At the tail of a motor shaft, a lock nut clamps the resolver's rotor and the rear bearing's inner ring in one stack. Between these two is a gap for you to fill.

Measure from the bearing's rear face. The inner ring there is 20 mm in the bore and 28.6 outside, with 0.6 mm edge chamfers. The resolver's rotor begins at 10.7 mm; it is 12 mm in the bore and 23.4 outside. Its stator begins at the same 10.7 mm, stands still, and has a 24 mm bore. The shaft through your part is 11.98 mm.

Allow 5 kN from the nut, 3,000 rpm and 125 °C. The length sets how well rotor and stator line up, so no coating that alters it. 1,200 a year.

The two ends ask for different diameters. The bearing's ring only offers a flat face from 21.2 mm outward, so that end needs a flange, and I make it 25 mm. Carried through at 25 mm, the part would rub on the stator's face, whose bore is 24. So the rest is an 18 mm neck, 3 mm clear of that bore all round.

It is turned from 303 stainless bar, which cuts freely and needs no plating, and faced to 10.7 mm long. The 12.04 mm bore slides over the shaft.

The flange is 3 mm thick. The ring pushes about 2.5 mm outside the neck, so 5 kN bends the flange's root with roughly 5,000 × 2.5 / (π × 18 × 1.5) = 150 MPa, below the steel's yield of about 240 cold and 190 at 125 °C. The bore has a 0.5 mm lead-in at the bearing end, and the neck's edges are broken by 0.3 mm.

CAD program (OpenSCAD, mm):

```openscad
// Resolver spacer, built about its own Z: the resolver's end is at z = 0, the bearing's rear face at z = 10.7.

$fn = 96;

FLANGE_T = 12.7;
LEAD = 0.5;  // lead-in of the bore at the bearing end
HOUSING_L = 268;
SEAM_X = -FLANGE_T - HOUSING_L;
REAR_BEARING = [20, 47, 14, 28.6];  // 6204
REAR_BEARING_X = -283;
SPRING_X = REAR_BEARING_X - REAR_BEARING[2];
TAIL_D = 12;
REAR_HUB_Z = -31;
RESOLVER_IN = 4;
RIM_X = SEAM_X + REAR_HUB_Z;
RESOLVER_X = RIM_X + RESOLVER_IN;
SPACER_D = 25;
SPACER_NECK = 18;
SPACER_FLANGE = 3;
SPACER_L = SPRING_X - RESOLVER_X;
SPACER_BORE = TAIL_D + 0.04;

bore = SPACER_BORE / 2;
neck = SPACER_L - SPACER_FLANGE;

module spacer() {
    rotate_extrude()
        polygon([
            [bore + 0.3, 0],
            [SPACER_NECK / 2 - 0.3, 0],
            [SPACER_NECK / 2, 0.3],
            [SPACER_NECK / 2, neck],
            [SPACER_D / 2, neck],
            [SPACER_D / 2, SPACER_L],
            [bore + LEAD, SPACER_L],
            [bore, SPACER_L - LEAD],
            [bore, 0.3]
        ]);
}

spacer();
```
